The long upright run of a drag chain stands beside a ram that moves up and down at 150 mm/s. When the ram stops or travels sideways, the chain can swing outward. Design a guide that holds it back at two heights, 420 and 1,210 mm above the chain's lower end.

The ram is a 200 mm square steel tube. The chain is 110 mm wide and 44 mm thick. It stands beside one side face of the ram, from 35 to 145 mm out. Its outer side lies 13 mm beyond the ram's adjoining outer face. That is the side to be held, and 50 N is the most it pushes with.

The chain must go in and out without being taken apart. Welding to the ram is allowed. 80 a year.

Only one side of the chain needs holding, so an angle is enough and nothing has to close round it. The guide is a strip of S235, 6 mm thick and 40 mm high, laser-cut and bent once.

One leg, 110 mm long, is welded flat to the ram's side face. It runs 19 mm past the ram's outer face, which puts the inner side of the other leg exactly at the chain's outer side, 13 mm out.

The second leg is 130 mm long. It covers 95 mm of the chain's 110 mm width and stops 15 mm short of its far edge. The chain is therefore backed over most of its width, and can still be laid in from the open sides.

With 50 N at the very tip, the stress at the bend is 50 × 124 / (40 × 6² / 6) = 26 MPa. There are no holes and no screws to shake loose.

The model, in build123d:

```python
"""Chain guide. Keeps the long run of the Z chain from swinging away from the ram."""

from build123d import *

CHAIN_GUIDE_H = 40
DUCT_W = 110
DUCT_D = 165
DUCT_T = 6


def bent(line, t, radius=None):
    """The section of a sheet that lies to the left of a line through its sharp corners."""
    radius, points = radius or 1.5 * t, [Vector(*p) for p in line]
    ways = [(b - a).normalized() for a, b in zip(points, points[1:])]
    sides = [Vector(-way.Y, way.X) for way in ways]
    others = [p + (a + b) * (t / (1 + a.dot(b))) for p, a, b in zip(points, [sides[0], *sides], [*sides, sides[-1]])]
    with BuildSketch() as sketch:
        Polygon(*[(p.X, p.Y) for p in points + others[::-1]], align=None)
        for k in range(1, len(points) - 1):
            outer, inner = (points[k], others[k]) if ways[k - 1].cross(ways[k]).Z > 0 else (others[k], points[k])
            fillet(sketch.vertices().sort_by_distance(inner)[0], radius)
            fillet(sketch.vertices().sort_by_distance(outer)[0], radius + t)
    return sketch.sketch


with BuildPart() as guide:
    extrude(bent([(0, DUCT_D - 35), (0, 0), (DUCT_W, 0)], DUCT_T), CHAIN_GUIDE_H)

result = guide.part
```
